A small solar toy needs 100,000 pinions a year to take 0.05 mN·m at 10,000 rpm from a motor shaft 0.8 mm in diameter, which stands 4.5 mm out of the motor's face through a boss 2.2 mm across and 0.5 mm high. The pinion drives a 40-tooth acetal wheel of module 0.4 and 20° pressure angle, 9.6 mm away, at 5:1; the wheel's teeth are shifted inward by 0.4 module and lie 0.8 to 2.2 mm from the motor's face, with 0.2 mm of float either way. A case wall begins 3.5 mm from that face, with a pocket 3 mm across and 5.2 mm from the face at its floor, and a child must be able to fit the pinion by hand, square and at the right depth.

At 5:1 against 40 teeth, the pinion has 8. The tooth force is only 0.05 / 1.6 = 0.03 N, so fit matters more than strength. I mould it in acetal, which runs dry and quietly.

The teeth are shifted outward by 0.4 module to match the wheel. This thickens their roots and leaves 0.8 mm of wall round the bore. They are 2.2 mm wide, so at least 1.2 mm of the wheel's 1.4 mm stays in mesh as it floats, and they end 0.5 mm short of the case wall.

A 2.4 mm hub continues into the pocket and brings the length to 3.7 mm. When the pinion stands on this hub and the shaft is pushed in until it meets the table, the teeth sit 0.3 mm clear of the motor's boss.

The first 1.2 mm of the bore is 0.84 mm wide and holds the pinion square. The rest is 0.76 mm and grips. A shallow well in the hub's end keeps the gate's scar off the table.

CAD program (build123d, mm):

```python
"""Motor pinion. It stands on its hub, and the motor is pressed in until the shaft's tip meets the table. The loose start of the bore holds it square.

It is drawn the other way up: Z = 0 is the toothed end, 0.8 mm from the motor's face, and +Z points away from the motor.
FIRST_LEVEL and MOTOR_FACE are counted from the toy's middle."""

from math import acos, cos, degrees, pi, radians, sin, tan
from build123d import *

VIA = "via"


def polar(start, length, angle):
    return start[0] + length * cos(radians(angle)), start[1] + length * sin(radians(angle))


DRAFT = 1.0
TIGHT = 0.04  # bores on round steel shafts
SNUG = 0.04  # play of what stands still in a seat
MODULE = 0.4
PRESSURE_ANGLE = 20
SHIFT = 0.4  # added on pinions, taken off wheels
BACKLASH = 0.07
ADDENDA = (0.9, 1.2)  # in modules: a pinion keeps its tip land, a wheel stays in mesh with its bearings' play taken up
DEDENDA = (1.45, 1.2)  # the flanks meet before a tip reaches a root
MOTOR_TEETH = 8
FIRST_LEVEL = 7.6
MOTOR_PINION_W = 2.2
PINION_LEAD_IN = 0.2
GATE_WELL = (3, 0.35)  # diameter (not used here) and depth of the gate's well
MOTOR_SHAFT_D = 0.8
MOTOR_SHAFT_L = 4.5
MOTOR_FACE = 6.8
MOTOR_PINION_L = MOTOR_FACE + MOTOR_SHAFT_L - FIRST_LEVEL  # its hub ends flush with the shaft's tip
MOTOR_PINION_HUB, MOTOR_PINION_WELL, MOTOR_PINION_ENTRY = 2.4, 1.7, 1.2  # diameters of the hub and of the gate's well in it; the loose length of the bore


def outline(points):
    """A face from a list of corners and arc points."""
    runs = zip([points[-1], *points], points, [*points[1:], points[0]])
    edges = [Edge.make_three_point_arc(a[:2], b[:2], c[:2]) if b[-1] == VIA else Edge.make_line(b[:2], c[:2]) for a, b, c in runs if c[-1] != VIA]
    with BuildSketch() as sketch:
        make_face(edges)
        for x, y, radius in (p for p in points if len(p) == 3 and p[2] != VIA):
            fillet(sketch.vertices().sort_by_distance((x, y, 0))[0], radius)
    return sketch.face()


def pin(at, d, z0, z1, taper=0, tip=0):
    """A round pin, boss or hole of diameter d at z0; it narrows toward z1, and ends there in a chamfer."""
    way, end = (1 if z1 > z0 else -1), d / 2 - abs(z1 - z0) * tan(radians(taper))
    crest = [(end, z1 - way * tip), (end - tip, z1)] if tip else [(end, z1)]
    with BuildPart() as part:
        with BuildSketch(Plane.XZ):
            Polygon((0, z0), (d / 2, z0), *crest, (0, z1), align=None)
        revolve(axis=Axis.Z)
    return Pos(at[0], at[1], 0) * part.part


def lead_in(at, d, z, way=1):
    """The chamfer at a bore's mouth, d across at z."""
    return pin(at, d, z, z + way * min(d / 3, 0.6), 40)


def involute_teeth(teeth, shift):
    """The outline of a spur gear with a tooth on +X; each flank is an arc through three points of the involute."""
    pitch = MODULE * teeth / 2
    base, root = pitch * cos(radians(PRESSURE_ANGLE)), pitch - MODULE * (DEDENDA[shift < 0] - shift)
    tip = pitch + MODULE * (shift + ADDENDA[shift < 0])
    thickness = MODULE * (pi / 2 + 2 * shift * tan(radians(PRESSURE_ANGLE))) - BACKLASH / 2

    def half_angle(radius):
        involute = lambda angle: tan(angle) - angle
        return degrees(thickness / (2 * pitch) + involute(radians(PRESSURE_ANGLE)) - involute(acos(min(1, base / radius))))

    start = max(base, root)
    flank = [*([(root,)] if root < base else []), (start,), ((start + tip) / 2, VIA), (tip,)]
    return [(*polar((0, 0), radius, 360 * k / teeth + way * half_angle(radius)), *via)
            for k in range(teeth) for way in (-1, 1) for radius, *via in flank[::-way]]


with BuildPart() as pinion:
    extrude(outline(involute_teeth(MOTOR_TEETH, SHIFT)), amount=MOTOR_PINION_W)
    add(pin((0, 0), MOTOR_PINION_HUB, MOTOR_PINION_W, MOTOR_PINION_L, DRAFT))
    Hole((MOTOR_SHAFT_D - TIGHT) / 2)
    add(pin((0, 0), MOTOR_PINION_WELL, MOTOR_PINION_L, MOTOR_PINION_L - GATE_WELL[1]), mode=Mode.SUBTRACT)
    add(pin((0, 0), MOTOR_SHAFT_D + SNUG, 0, MOTOR_PINION_ENTRY), mode=Mode.SUBTRACT)
    add(lead_in((0, 0), MOTOR_SHAFT_D + 2 * PINION_LEAD_IN, 0), mode=Mode.SUBTRACT)

result = pinion.part
```
